In a robot's wrist, a gear wheel slides on the end of a reducer's input shaft and has to be clamped against the shoulder behind it. Take the wheel's flat outer face as datum: the bore is 26 mm, the shoulder behind the wheel is 40 mm across, the shaft ends 2 mm below the face, and an M10 thread runs 22 mm deep in its centre. A cast cover closes the space only 6.8 mm above the face and may not be touched. The clamp should carry the rated 42 Nm by friction, so that the key does not work loose; allow 24 kN for this. The space is oily, and 300 robots a year each need one.

Height decides this part. A cap screw's head is 10 mm high by itself, more than the 6.8 mm available, so the screw must be countersunk. The washer is 5 mm thick and the head lies flush in it, which leaves 1.8 mm to the cover.

It is 40 mm across, like the shoulder, so the force runs straight through the wheel. Clamped with 24 kN at a mean radius of 16.5 mm and friction 0.12, the wheel's shoulder holds 48 Nm, above the 42 Nm asked.

A pilot of 25.8 mm centres the washer in the wheel's bore. It is 1.5 mm high and stops 0.5 mm above the shaft's end, so the force goes into the wheel and not into the shaft.

The 90° countersink is 22.4 mm wide and runs into an 11 mm hole. It leaves little metal under the head and tries to spread the ring, so I use heat-treated 42CrMo4. The washer is turned and parted from bar, then blackened.

CAD program (FreeCAD, mm):

```python
"""Wheel washer."""

import FreeCAD as App
import Part
from FreeCAD import Vector

PILOT_PLAY = 0.2
CLEAR = {3: 3.4, 6: 6.6, 8: 9, 10: 11, 12: 13.5, 16: 17.5, 20: 22, 24: 25}

WHEEL_BORE = 26


def turned(profile):
    """The profile (radius, level), revolved about the z axis."""
    points = [Vector(r, 0, z) for r, z in profile]
    face = Part.Face(Part.makePolygon([*points, points[0]]))
    return face.revolve(Vector(0, 0, 0), Vector(0, 0, 1), 360)


HUB_D = 40
WHEEL_WASHER_T = 5
WHEEL_WASHER_PILOT = 1.5
WHEEL_SCREW, SUNK_HEAD = (10, 25), (22.4, 6, 4.4)  # ISO 10642 M10: the head's diameter, its key and the socket's depth
WHEEL_WASHER_BORE = CLEAR[WHEEL_SCREW[0]]

edge = 0.5
pilot_r = (WHEEL_BORE - PILOT_PLAY) / 2
hub_r = HUB_D / 2
head_r = SUNK_HEAD[0] / 2
bore_r = WHEEL_WASHER_BORE / 2

WHEEL_WASHER = [
    (pilot_r - edge, -WHEEL_WASHER_PILOT),
    (pilot_r, edge - WHEEL_WASHER_PILOT),
    (pilot_r, 0),
    (hub_r - edge, 0),
    (hub_r, edge),
    (hub_r, WHEEL_WASHER_T - edge),
    (hub_r - edge, WHEEL_WASHER_T),
    (head_r, WHEEL_WASHER_T),
    (bore_r, WHEEL_WASHER_T - (head_r - bore_r)),
    (bore_r, 0.3 - WHEEL_WASHER_PILOT),
    (bore_r + 0.3, -WHEEL_WASHER_PILOT),
]

result = turned(WHEEL_WASHER)
Part.show(result)
```
